- Job: hinge pin between the fixed and the adjustable half of an arm on a vacuum glass lifter.
- Datum: outer face of the first cheek. Two 8 mm cheeks span 68 mm over their outer faces. Between them sits a 51 mm long sleeve, centred.
- All bores are reamed to 16 mm.
- The cheeks are welded, so the 68 mm may grow by up to 1 mm.
- Load: 7.8 kN across the pin in the worst case, half at each cheek. No thrust along it.
- Motion: 32° in all, turned by hand when the pane type changes, then locked.
- It must come out with hand tools, in a workshop with damp glass about.
- 400 a year.

With no axial load, a head on one side and a circlip on the other are enough, and one pair of pliers frees the pin.

Shear is 7,800 / (2 x 200 mm²) = 20 MPa. Bending governs. Taking each cheek's load at mid-thickness, 4.5 mm from the sleeve's end, and the sleeve's load as spread evenly along it, the lever is 4.5 + 51 / 4 = 17.25 mm, and the stress in the middle of the pin is 3,900 x 17.25 / 398 mm³ = 169 MPa. Plain C45 bar yields at about 300 MPa, so it is strong enough, and hardening would buy nothing for a joint that moves so rarely.

The shank is turned to 15.94 mm, which leaves room for 6 µm of zinc and still slides into a reamed hole. The head is 22 mm across and 3 mm thick. The groove starts 69 mm from the head, giving the 1 mm that the weldment may need. It is 15.2 mm in diameter and 1.1 mm wide, for a standard 16 mm circlip. Another 2.9 mm of shank backs the groove, and its end has a 1 mm chamfer to find the bores.

The part in FreeCAD (millimetres):

```python
"""Knee pin."""

import FreeCAD as App
import Part
from FreeCAD import Vector

LEAD_IN = 0.5  # chamfer of bores and pins
PIN_PLAY = 0.06
MEDIUM = 10
LIGHT = 8
TUBE = 50
CLIPS = {12: (11.5, 1.1, 1, 1.8, 3.3), 16: (15.2, 1.1, 1, 2.2, 3.7), 24: (22.9, 1.3, 1.2, 3, 4.4)}  # DIN 471: groove, its width, ring, back, lug
PIN_HEAD, PIN_COLLAR, PIN_TAIL = 3, 6, 4  # head's height, its diameter over the shank, length past the work
EAR_HALF = 31
KNEE_PIN = 16
CHEEK_HALF = 26
FORK_HALF = 15
HOLDER_W = 74


def turned(*profile):
    """Revolves (radius, z) corners about z."""
    points = [Vector(x, 0, z) for x, z in profile]
    face = Part.Face(Part.makePolygon(points + points[:1]))
    return face.revolve(Vector(0, 0, 0), Vector(0, 0, 1), 360)


GRIPS = {"knee": 2 * (CHEEK_HALF + LIGHT), "bolt": 2 * (FORK_HALF + LIGHT), "holder": HOLDER_W + 2 * LIGHT, "head": 2 * (EAR_HALF + MEDIUM), "crank": TUBE + 2 * LIGHT}
END_PLAY = 1
d = KNEE_PIN
grip = GRIPS["knee"]

r, groove, width, length = (d - PIN_PLAY) / 2, CLIPS[d][0] / 2, CLIPS[d][1], grip + END_PLAY + PIN_TAIL
head, seat = (d + PIN_COLLAR) / 2, grip + END_PLAY
pin = turned((0, -PIN_HEAD), (head - LEAD_IN, -PIN_HEAD), (head, LEAD_IN - PIN_HEAD), (head, 0), (r, 0), (r, seat), (groove, seat), (groove, seat + width),
             (r, seat + width), (r, length - 1), (r - 1, length), (0, length))

result = pin
Part.show(result)
```
